Across the front of a small robot arm's turret, one piece must tie the left wall to the front plate and help guard the shoulder's right-hand bearing from below. Take the right-hand M3 thread in the front plate as origin, x right and z up, in mm. A second thread is at x = −18. The left wall's inner face is at x = −32.4, with a slot for a 4 mm tab at z = 0; that wall carries the elbow servo, which stalls at 0.18 N m, and two M3 screws of its own draw it rightward against the turret's floor. A guard frame stands on this piece at z = 4.5, from x = −4.5 to 8.5, and comes down again to (27.5, 3.2). The bearing's axis is at z = 5, 9.5 mm behind the front plate's face, and its screw head ends at x = 16.9. Pupils use the arm indoors; 300 a year.

The two threads, the wall's slot and the guard frame all lie in one plane, so a single flat piece can serve them. I cut it from 3 mm acrylic by laser.

The body is a strip 9 mm high. Its top edge, at z = 4.5, is the ledge that the guard frame stands on. A 4 mm tab at the left end enters the wall, and two M3 screws hold the strip to the front plate, one through a round hole and one at the end of a slot 9.2 mm long.

To the right, a curved arm about 3 mm wide passes below and ahead of the bearing and rises to meet the guard frame's tip within 0.2 mm. It reaches about 12 mm past the screw head. It is slender: 5 N at its tip, 20 mm out, gives 100 / 4.2 = 24 MPa. But at the two inner corners of its root the stress is higher. Drawn sharp, they would have only the 0.1 mm or so of radius that the laser leaves, and the stress there would be about 2.8 times as high, 67 MPa. Acrylic breaks at about 70, so even a brush of the hand might snap it. I therefore give both corners a radius of 0.5 mm, which brings the peak down to about 1.65 × 24 = 40 MPa. So it takes a brush of the hand, but a hard blow can still snap it.

The part in CadQuery (millimetres):

```python
"""Front strut, seen from the front: x right, y up, z toward the viewer.

The brief's origin, the right-hand thread, lies at (-1.5, 44) here, and its left wall is the near wall.
"""

import cadquery as cq

T = 3  # every plate
CLEAR_D = 3.2  # an M3 screw passes or turns
PLAY = 0.3  # between two plates of a pivot
LEAD_IN = 0.5  # on the corners of each tab
SMALL_TAB = 4
SLEEVE_L = 6
LAYER = T + PLAY  # from one plate of a pivot to the next
BLUE_UP = 10
EAR_T = 2.5
BOSS_H = 4
SPLINE_H = 3.5
HORN_CAP = 1.2
BLUE_HORN = BLUE_UP + BOSS_H + SPLINE_H + HORN_CAP  # the horn's outer face
SIDE_X = 7.6  # inner faces of the wrist side pieces
SHORT_BAR_X = SIDE_X + LAYER
DOUBLER_X = -SHORT_BAR_X - T
LONG_BAR_X = DOUBLER_X - T
PUSH_LINK_X = LONG_BAR_X - SLEEVE_L - 0.5 - T  # it passes the heads and tips of the screws in the near bar
CRANK_X = PUSH_LINK_X - LAYER
BRACKET_X = CRANK_X - BLUE_HORN + EAR_T
NEAR_WALL_X = BRACKET_X + T + SLEEVE_L
STRUT_Z, STRUT_END, STRUT_SLOT = (39.5, 48.5), 7, 6
STRUT_MID = sum(STRUT_Z) / 2
STRUT_SCREWS = [(x, STRUT_MID) for x in (-19.5, -1.5)]
GUARD = [(5, 41.5), (14, 40, 14), (27, 44.3), (26, 47), (14, 43, 11), (5, 44.5)]  # the curved arm
GUARD_ROOT_R = 0.5  # in the two inner corners where it leaves the strip: sharp ones might snap at a brush of the hand

near, (x, z) = NEAR_WALL_X + T, STRUT_SCREWS[0]

strip = (
    cq.Workplane("XY", origin=(near, STRUT_Z[0], 0))
    .box(STRUT_END - near, STRUT_Z[1] - STRUT_Z[0], T, centered=False)
    .edges("|Z and >X and <Y")
    .fillet(1)
)

guard = cq.Workplane("XY").polyline([p[:2] for p in GUARD]).close().extrude(T)
for px, py, r in (p for p in GUARD if len(p) == 3):
    guard = guard.edges("|Z").edges(cq.selectors.NearestToPointSelector((px, py, T / 2))).fillet(r)

# A tab that stands out from the near edge, with a lead-in
tab = (
    cq.Workplane("XY", origin=(near - T, STRUT_MID, 0))
    .box(T + 1, SMALL_TAB, T, centered=(False, True, False))
    .edges("|Z and <X")
    .chamfer(LEAD_IN)
)

guard_root = cq.selectors.BoxSelector(
    (STRUT_END - 1, GUARD[0][1] - 0.5, 0), (STRUT_END + 1, GUARD[-1][1], T)
)

strut = (
    strip.union(guard)
    .edges("|Z")
    .edges(guard_root)
    .fillet(GUARD_ROOT_R)
    .union(tab)
    .faces(">Z")
    .workplane(origin=(0, 0, 0))
    .moveTo(x + STRUT_SLOT / 2, z)
    .slot2D(STRUT_SLOT + CLEAR_D, CLEAR_D)
    .cutThruAll()
    .moveTo(*STRUT_SCREWS[1])
    .circle(CLEAR_D / 2)
    .cutThruAll()
)

result = strut
```
